Boards and fittings behind a 1U rack panel, from 218 mm left to 182 right of its centre and up to 37 high, need a housing that passes a 450 x 44 opening; 30,000 a year, indoors. From that centre and the panel's back, M3 bushes 15 tall stand at -187 (12 up and down), 74 (9 down) and 118 (9 up); a light board's free edge needs backing at -213.3, 11 up and down, 7.6 back; and a sleeve's rim to be located, 44.1 back, spans -171.9 to 28 and is 31.3 high. A controller 131.2 x 27.1 enters from -169.8 and rests on the housing with 11 N, thumb levers 12 high beside it need room out to -194.8, where the left one must stop, and -11.4, and a sliding wall locks by a tooth 2.4 x 14 at 1.2 or 12.6, with a finger grip 6 high.

A seamless box with this many openings at 30,000 a year is an injection moulding, here PC-ABS, pulled front to back with 1 degree of draft. It measures 407 x 42.6 mm at the panel and 46.5 deep, with 2 mm walls.

Four wells with a 7 mm bore run down to the bushes. Their 1.6 mm floors let short M3 screws hold the cover, and hollow wells avoid the sink marks of solid posts. Two slim posts back the light board.

The mouth is 27.5 mm high, 0.2 mm clear of the controller above and below, so it keeps an overhanging one level; its edges flare by 20 degrees as a lead-in. Six lugs above and six below grip the sleeve's rim with about 0.1 mm of play and share the load. A fork at the sleeve's end sets the two tooth notches, 2.6 mm wide, true to the bay. Side slots free the levers; one stops the left.

CAD program (FreeCAD, mm):

```python
"""Cover. The origin is the panel's centre, on its back; z points into the rack and y points down."""

from math import radians, tan

import FreeCAD as App
import Part
from FreeCAD import Vector

PANEL_T = 2.5
RING_X = -204.8
SHORT = 6
LONG = 15
SCREW_HOLE = 3.6
SHORT_Y = PANEL_T + SHORT
BOARD_T = 1.6
WALL, ROOT, DRAFT, PLAY = 2, 2.2, 0.5, 0.2  # ROOT: a tall wall's thickness at its foot
SLOPE = tan(radians(DRAFT))
COVER_X, COVER_W, COVER_H, COVER_R, COVER_EDGE, COVER_BACK, COVER_DRAFT = -17, 407, 42.6, 4, 0.8, 49, 1
WELL_D, WELL_WALL, WELL_FLOOR = 7, 1.4, 1.6  # screw wells
COVER_SCREWS = [(-187, 12), (-187, -12), (74, 9), (118, -9)]
REGISTERS, REGISTER_PITCH, REGISTER_H, REGISTER_FIT, REGISTER_LEAD = 6, 30, 2.5, 0.05, 10  # lugs that locate it on the bay
END_GAP, POST_D = 0.4, 3
LARGE, SMALL, CONTROLLER_H = 131.2, 119.8, 27.1
RECESS_H = 13
BAY_X, BAY_Y, BAY_W, BAY_H, BAY_R = -170, SHORT_Y + WALL, LARGE + 2 * PLAY, CONTROLLER_H + 2 * PLAY, 4.5
BAY_DEPTH = COVER_BACK - WALL - END_GAP - BAY_Y
TRAVEL = LARGE - SMALL
OVERTRAVEL = 0.2
SLIDER_L = 60
END_PLAY = 0.15
SLIDER_X = BAY_X + BAY_W
SLEEVE_L = BAY_W + SLIDER_L + BAY_R
TAB_W = 14
TOOTH_AT = 51
TOOTH_W = 2.4
GRIP_W = 6
GRIP_PITCH = 3.2
PADDLE_L = 21
PADDLE_ROOM = 3.8
PADDLE_STOP = PADDLE_L + PADDLE_ROOM
LED_POSTS = [(-8.5, 11), (-8.5, -11)]  # of the cover, behind the board's free edge


def cover_body(inset):
    """The cover's outside, or with one wall of inset the room in it."""
    body = drafted(
        COVER_W - 2 * inset, COVER_H - 2 * inset, COVER_BACK - PANEL_T - inset, COVER_DRAFT, COVER_R - inset
    ).translated(Vector(COVER_X, 0, 0))
    top = max(body.Faces, key=lambda face: face.CenterOfMass.z)
    return body.makeFillet(COVER_EDGE, top.Edges)


def rectangle(length, width, z, radius=0):
    """A centred rectangular wire at height z, rounded if it has a radius."""
    x, y = length / 2 - radius, width / 2 - radius
    corners = [Vector(x, y, z), Vector(-x, y, z), Vector(-x, -y, z), Vector(x, -y, z)]
    if not radius:
        return Part.makePolygon(corners + corners[:1])
    arcs = [
        Part.makeCircle(radius, corner, Vector(0, 0, 1), 90 * i, 90 * (i + 1))
        for i, corner in enumerate(corners)
    ]
    edges = []
    for arc, following in zip(arcs, arcs[1:] + arcs[:1]):
        start = arc.valueAt(arc.LastParameter)
        end = following.valueAt(following.FirstParameter)
        edges += [arc, Part.makeLine(start, end)]
    return Part.Wire(edges)


def drafted(length, width, height, draft, radius=0):
    """A block on a rectangle, rounded if it has a radius, that narrows by draft towards its end."""
    lean = abs(height) * tan(radians(draft))
    foot = rectangle(length, width, 0, radius)
    end = rectangle(length - 2 * lean, width - 2 * lean, height, radius - lean if radius else 0)
    return Part.makeLoft([foot, end], True)


back = COVER_BACK - PANEL_T
inside = back - WALL
cover = cover_body(0).cut(cover_body(WALL))

# Screw wells
deep = back - LONG - WELL_FLOOR
mouth = WELL_D / 2 + deep * SLOPE
well = Part.makeCone(WELL_D / 2 + WELL_WALL, mouth + WELL_WALL, back - LONG - WALL)
bore = Part.Face(Part.makePolygon([
    Vector(0, 0, 0),
    Vector(SCREW_HOLE / 2, 0, 0),
    Vector(SCREW_HOLE / 2, 0, WELL_FLOOR),
    Vector(WELL_D / 2, 0, WELL_FLOOR),
    Vector(mouth, 0, WELL_FLOOR + deep),
    Vector(0, 0, WELL_FLOOR + deep),
    Vector(0, 0, 0),
])).revolve(Vector(0, 0, 0), Vector(0, 0, 1), 360)
screws = [Vector(x, y, LONG) for x, y in COVER_SCREWS]
cover = cover.fuse([well.translated(screw) for screw in screws])
cover = cover.cut([bore.translated(screw) for screw in screws])

# Two posts back the LED board
post_h = back - WALL - SHORT - BOARD_T
post = Part.makeCone(POST_D / 2, POST_D / 2 + post_h * SLOPE, post_h)
cover = cover.fuse([
    post.translated(Vector(RING_X + x, y, SHORT + BOARD_T + END_PLAY)) for x, y in LED_POSTS
])

# Mouth of the bay, with a lead-in all round; closer in height than the drafted sleeve, it keeps the controller level
spread = BAY_DEPTH * SLOPE
cover = cover.cut(
    drafted(BAY_W + 2 * spread, BAY_H, WALL, -20, BAY_R).translated(Vector(BAY_X + BAY_W / 2, 0, inside))
)

# Lugs above and below the sleeve carry its mouth; a fork on its end wall sets the tab's notches true to the bay
rim = ROOT - 2 * spread
lug = drafted(WALL, 2 * WALL, -REGISTER_H, REGISTER_LEAD)
prong = drafted(WALL, BAY_H / 2, -REGISTER_H, REGISTER_LEAD)
lug_y = BAY_H / 2 + spread + rim + REGISTER_FIT + WALL
cover = cover.fuse([
    lug.translated(Vector(BAY_X + SLEEVE_L / 2 + (i - (REGISTERS - 1) / 2) * REGISTER_PITCH, y, inside))
    for i in range(REGISTERS)
    for y in (-lug_y, lug_y)
])
prong_x = (rim + 2 * REGISTER_FIT + WALL) / 2
cover = cover.fuse([
    prong.translated(Vector(BAY_X + SLEEVE_L + ROOT / 2 + x, 0, inside)) for x in (-prong_x, prong_x)
])

# Slots for the two paddles, of which the left one ends at the stop, and the tab's slot with a notch for each setting
paddle_slot = BAY_W + 2 * PADDLE_STOP + WALL + 2 * OVERTRAVEL
tab_x = SLIDER_X + TOOTH_AT - TRAVEL / 2
notch = drafted(TOOTH_W + PLAY, TAB_W + 3 * PLAY, WALL, -COVER_DRAFT)
cover = cover.cut(
    drafted(paddle_slot, RECESS_H, WALL, -COVER_DRAFT, 0.5)
    .translated(Vector(BAY_X - PADDLE_STOP + paddle_slot / 2, 0, inside))
)
cover = cover.cut(
    drafted(TRAVEL + 3 * GRIP_PITCH, GRIP_W + 3 * PLAY, WALL, -COVER_DRAFT, 0.5)
    .translated(Vector(tab_x, 0, inside))
)
cover = cover.cut([
    notch.translated(Vector(tab_x + x, 0, inside)) for x in (-TRAVEL / 2, TRAVEL / 2)
])

result = cover.removeSplitter()
Part.show(result)
```
